- This is the lower hinge bracket of a boat's stern rudder, fixed to the aluminium transom.
- Datum: the transom's outer face on the centreline, at deck level. The rudder's axis is upright, 22 mm aft of the face.
- It holds a plastic bush, 25.1 mm outside and 8 mm long, whose 33.9 mm flange rests on top, 64.5 mm below the deck.
- The transom is flat for at least 50 mm to each side at this height.
- The rudder swings 40° each way. Its blade starts 25 mm from the axis, and its lower hub begins 76 mm below the deck.
- Loads from the bush: 1.2 kN sideways with full helm in a following sea, and 45 N of rudder weight.
- Splashed and often submerged in sea water.
- Quantity: one a year.

The bracket is a short arm in a tight gap, so I make it one flat piece: 8 mm 5052-H32, laser cut and welded to the transom along its straight edge. The plate is as thick as the bush is long. It leaves 3.5 mm above the lower hub.

The sideways load acts 22 mm from the weld: 1200 x 22 = 26,400 N mm. On a section 42 mm wide and 8 mm thick, with 2352 mm³, that gives 11 MPa. The rudder's weight adds about 2 MPa.

The free end is a half circle of 21 mm radius about the axis. It keeps 4 mm from the blade at every helm angle and leaves a wall of 8.5 mm round the seat. The seat is 25 mm, which gives the bush a press of 0.1 mm. A laser-cut hole is true only to about as much, and the weld pulls the plate, so the laser cuts the hole at 24 mm and it is reamed to 25 mm after welding, in line with the upper hinge. The top face supports the whole flange.

The part in FreeCAD (millimetres):

```python
"""Gudgeon. The origin is on the rudder's axis at the plate's underside, 72.5 mm below the deck; y runs forward to the transom's face at 22, z up."""

import FreeCAD as App
import Part
from FreeCAD import Vector

AFT_RUDDER_Y = -22
BRACKET_PLATE = 8
GUDGEON_R = 21
GUDGEON_SEAT = 25

arc = Part.Arc(Vector(-GUDGEON_R, 0, 0), Vector(0, -GUDGEON_R, 0), Vector(GUDGEON_R, 0, 0)).toShape()
sides = Part.makePolygon([
    Vector(GUDGEON_R, 0, 0),
    Vector(GUDGEON_R, -AFT_RUDDER_Y, 0),
    Vector(-GUDGEON_R, -AFT_RUDDER_Y, 0),
    Vector(-GUDGEON_R, 0, 0),
])
outline = Part.Wire([arc, *sides.Edges])
plate = Part.Face(outline).extrude(Vector(0, 0, BRACKET_PLATE))

result = plate.cut(Part.makeCylinder(GUDGEON_SEAT / 2, BRACKET_PLATE))
Part.show(result)
```
